- A 3 mm sheet cap closes a round cup and a hand hole in a robot's arm. This piece seals it against washing and paint mist, IP65.
- It lies in a pocket 1 mm deep; the cap rests metal to metal on the rim round the pocket.
- Pocket wall, from the cup's centre, X to the right and Y up as seen from inside the arm (mirrored when one looks into the pocket): tangents round circles of R69.5 at (0, 0) and R19.5 at (60.8, 60.8), (66, 152), (−8, 152) and (−45.6, 72.9).
- The cup's edge is at R63.3. The hand hole's edge is 7.5 mm inside the pocket wall.
- Ten M4 screws hold the cap, all outside the pocket.
- Opened whenever cables are renewed.
- Needed: 300 a year.

A thin sheet cap lifts between its screws if the seal pushes hard, so this is soft closed-cell nitrile sponge. It is 1.5 mm thick in a 1 mm pocket. The cap's metal seat fixes the squeeze at a third, however hard the screws are tightened.

One closed band goes round both openings together, so no strip has to cross the narrow metal between them. Its outer edge is 0.3 mm inside the pocket wall, which lets it drop in. It is 5.2 mm wide, so at the cup its inner edge is at R64, 0.7 mm short of the opening, and nothing hangs over the edge to catch a cable. Since the screws are outside the pocket, the band needs no holes.

It is cut in one piece from self-adhesive sheet, so there is no butt joint to leak. The adhesive keeps it in place while the cap is off.

The model, in CadQuery:

```python
"""Shoulder cap gasket. Z = 0 faces the cap; the adhesive is on the face at Z = 1.5, which lies on the pocket's floor. Turned over, it does not fit the pocket."""

import math
import cadquery as cq


def polar(r, angle):
    return r * math.cos(math.radians(angle)), r * math.sin(math.radians(angle))


GASKET_T = 1.5

CAP_LAP = 18
CAP_GASKET = (10.5, 16)
HAND_HOLE_R = 12

CAP_R = 80
HAND_HOLE = (74, (45, 122), [(66, 152), (-8, 152)])  # in the far wall: the radius that it leaves round the cup, the angles of its corners there, and its two other corners

r, (first, last), corners = HAND_HOLE
hole = [polar(r + HAND_HOLE_R, first), *corners, polar(r + HAND_HOLE_R, last)]
cap = [(x, y, HAND_HOLE_R + CAP_LAP) for x, y in hole] + [(0, 0, CAP_R)]


def outline(circles, inset=0):
    """The outline of arcs (x, y, r) and their common tangents, counterclockwise."""
    circles = [(x, y, r - inset) for x, y, r in circles]
    normals = []
    for (x0, y0, r0), (x1, y1, r1) in zip(circles, circles[1:] + circles[:1]):
        ratio = (r0 - r1) / math.hypot(x1 - x0, y1 - y0)
        normals.append(math.atan2(y1 - y0, x1 - x0) - math.acos(ratio))
    sketch = cq.Workplane("XY")
    for k, (x, y, r) in enumerate(circles):
        a, b = normals[k - 1], normals[k]
        sweep = (b - a) % math.tau
        start, middle, end = [(x + r * math.cos(t), y + r * math.sin(t)) for t in (a, a + sweep / 2, b)]
        sketch = sketch.lineTo(*start) if k else sketch.moveTo(*start)
        sketch = sketch.threePointArc(middle, end)
    return sketch.close()


result = (
    outline(cap, CAP_GASKET[0] + 0.3)
    .extrude(GASKET_T)
    .cut(outline(cap, CAP_GASKET[1]).extrude(GASKET_T))
)
```
